The table of a laboratory shaker is carried round a 10 mm circle and must not turn. This part is one of a pair that join fixed posts to a moving frame, and so guide the frame.

- Each end is gripped between flat faces 12 mm long and 35 mm high, by two M5 screws, one 8.5 mm above and one 8.5 mm below mid-height. The screw pairs are 144 mm apart along the part. At mid-travel both grips lie in one plane.
- Let the frame move 5 mm to each side, square to that plane, 500 cycles a minute for days, without grease or rubbing.
- Hold the frame against tilting. The pair shares 12 N m; allow 7.5 N m on this part, acting in its own plane.
- Accept screws 0.1 mm out of place.
- Room: the table is 21 mm above mid-height, a belt 19.5 mm below.
- 5 to 50 °C, damp air, traces of detergent and alcohol.
- 4,000 a year.

The part must give way sideways yet stay stiff against tilt, so it is a thin strip standing on edge: 0.8 mm thick and 35 mm high, the full height of the grips.

Between the grips 144 - 12 = 132 mm is free. Moving 5 mm aside stresses it to 3 x 193,000 x 0.8 x 5 / 132² = 133 MPa. A thicker strip would raise this in proportion. The tilting moment adds 7,500 / (0.8 x 35² / 6) = 46 MPa at the edges. The sum, 179 MPa, is modest for hard-rolled 301 stainless, which also stands the damp; fatigue life is still to be tested.

The blank is 156 x 35 mm with 2 mm corner radii. Its four 5.3 mm holes leave 0.15 mm round each screw, and lie wholly inside the grips, so no hole weakens the bending length.

Laser cutting needs no tool for 4,000 pieces a year. Polishing then smooths the cut edges, where a fatigue crack would start. The strip stays flat, with no formed bends.

The model, in build123d:

```python
"""Outer leaf, drawn lying flat: X runs along it from the middle of one grip, Y is its height from mid-height, Z its thickness."""

from build123d import *

LEAF_H = 35
LEAF_T = 0.8
SPAN = 144
GRIP = 12
GRIP_SCREWS = [(0, -8.5), (0, 8.5)]
GRIP_HOLE = 5.3


def spread(place, points):
    """A pattern of points, laid on a place."""
    return [place * Pos(*p) for p in points]


def plate(size, corner, thickness, holes, middle=(0, 0)):
    """A flat rectangle with round corners, and holes as {diameter: places}."""
    with BuildPart() as flat:
        with BuildSketch():
            with Locations(middle):
                RectangleRounded(*size, corner)
            for d, places in holes.items():
                with Locations(*places):
                    Circle(d / 2, mode=Mode.SUBTRACT)
        extrude(amount=thickness)
    return flat.part


thickness = LEAF_T

result = plate((SPAN + GRIP, LEAF_H), 2, thickness, {GRIP_HOLE: GRIP_SCREWS + spread(Pos(SPAN, 0), GRIP_SCREWS)}, middle=(SPAN / 2, 0))
```
